Each of four sprung wheel arms on an outdoor cleaning robot swings on a fixed journal that stands on a 3 mm aluminium floor and is held by an M6 screw through it. The arm is 6 mm thick with a polymer bush of 10 mm bore, runs between PTFE washers 2 mm thick below and 1.5 mm above, and must lie 5 mm over the floor, because a 5 mm glide washer carries its other end; a steel washer of 18 mm closes the top. The arm pulls sideways with up to 440 N, must stay free to swing when the screw is tight, and 4,000 journals are needed a year.

If the screw clamped the arm itself, the arm would bind. The sleeve takes the clamping force instead, and the arm turns round it.

The shank is 10 mm across, to suit the bush, and 10 mm long. Arm and washers add up to 9.5 mm, so 0.5 mm of play remains however hard the screw is pulled. On the bush 440 N is 440 / (10 × 6) = 7 MPa.

Below it a foot 3 mm thick, with the 2 mm washer on top, sets the arm at the 5 mm asked for. The foot is 24 mm across: it spreads the load on the thin floor and keeps the sleeve from tipping. For that, 440 N at 8 mm height needs only about 300 N of clamping.

It is turned in one piece from stainless 303, which cuts well and does not rust under the bush, then tumbled and passivated. The bore is 6.6 mm.

The model, in CadQuery:

```python
"""Pivot sleeve. Its screw clamps it to the floor."""

import cadquery as cq

PIVOT_D, PIVOT_L, PIVOT_FOOT_D, PIVOT_FOOT_T = 10, 10, 24, 3  # the sleeve on which an arm swings
CLEAR = {3: 3.4, 4: 4.5, 5: 5.5, 6: 6.6, 8: 8.4}


def turned(outline):
    """A body of revolution about z, from (diameter, z) corners."""
    return (
        cq.Workplane("XZ")
        .polyline([(d / 2, z) for d, z in outline])
        .close()
        .revolve(360, (0, 0), (0, 1))
    )


PIVOT_TOP = PIVOT_FOOT_T + PIVOT_L
PIVOT_SLEEVE = [(PIVOT_FOOT_D, 0), (PIVOT_FOOT_D, PIVOT_FOOT_T), (PIVOT_D, PIVOT_FOOT_T), (PIVOT_D, PIVOT_TOP - 0.3), (PIVOT_D - 0.6, PIVOT_TOP)]
bore = CLEAR[6]

result = turned([(bore, 0), *PIVOT_SLEEVE, (bore, PIVOT_TOP)])
```
